Each of the six places on a pipetting robot's deck needs a nest that locates one piece of ANSI/SLAS labware. That makes 600 a year.

The labware's foot is 127.76 x 85.48 mm with 3.2 mm corner radii. It must stand 7.5 mm above the deck, because the pipette tips reach down to that level, and lie within about 0.4 mm of centre. Users set it down by hand without looking closely and lift it out by its sides. Well A1 belongs at the rear left, and the nest should show this.

The deck has M3 threads 45 mm to the left and right of the nest's centre; a screw may reach 4.5 mm into them. Neighbouring nests repeat every 138 mm across and 90.5 mm front to back.

Racked tips are pressed onto the head here, with 120 N straight down. Wiping is with 70% ethanol.

Low fences around a flat floor locate the labware. Between them lie 128.4 x 86.2 mm, which leaves 0.32 and 0.36 mm on each side. A 1 mm chamfer on their inner edges catches a plate set down up to 1.3 mm off.

There are eight short fences rather than a closed rim. With the corners open, no cutter radius can foul the labware's corners. The gaps in the middle are 64 mm on the long sides and 34 mm on the short ones. Fingertips go in at the short sides, where neighbouring plates stand 10.2 mm apart. On the long sides there is room only while the next place is empty, as two filled ones leave 5 mm between plates.

The row pitch sets the fence thickness: at 1.9 mm on the long sides the nest is 90 mm deep and clears the next one by 0.5 mm. The fences rise 4 mm above the 7.5 mm floor, which passes the 120 N straight to the deck.

I mill it from aluminium 6061-T6 and anodise it against wear and wiping. Two M3 screws are countersunk below the labware, and a 3.4 mm hole marks A1.

The part in OpenSCAD (millimetres):

```openscad
// Nest. SBS nest: eight fences with a lead-in; corners and the middles of the sides are open.

$fn = 96;

eps = 0.01;

CLEAR = [[2.5, 2.9], [3, 3.4], [4, 4.5], [5, 5.5], [6, 6.6]];  // ISO 273 clearance holes

NEST = [134, 90, 11.5];
POCKET = [128.4, 86.2];
NEST_FLOOR = 7.5;
LEAD_IN = 1;
NEST_SCREWS = [[-45, 0], [45, 0]];

module drill(places, d) {
    for (p = places)
        translate([p[0], p[1], -eps])
            cylinder(h = NEST_FLOOR + 2 * eps, d = d);
}

// Countersinks for ISO 10642 heads.
module sink(places, d) {
    r = 1.12 * d;
    drill(places, lookup(d, CLEAR));
    for (p = places)
        translate([p[0], p[1], NEST_FLOOR - r])
            cylinder(h = r + eps, r1 = 0, r2 = r + eps);
}

module fences() {
    difference() {
        union() {
            for (x = [-44, 44])
                translate([x, 0]) square([24, NEST[1]], center = true);
            for (y = [-26, 26])
                translate([0, y]) square([NEST[0], 18], center = true);
        }
        square(POCKET, center = true);
    }
}

module lead_in() {
    low = [for (s = POCKET) s - 2 * eps];
    high = [for (s = POCKET) s + 2 * (LEAD_IN + eps)];
    translate([0, 0, NEST[2] - LEAD_IN - eps])
        linear_extrude(height = LEAD_IN + 2 * eps, scale = [high[0] / low[0], high[1] / low[1]])
            square(low, center = true);
}

difference() {
    union() {
        linear_extrude(height = NEST_FLOOR)
            square([NEST[0], NEST[1]], center = true);
        linear_extrude(height = NEST[2])
            fences();
    }
    lead_in();
    sink(NEST_SCREWS, 3);
    drill([[-55, 34]], 3.4);  // marks well A1
}
```
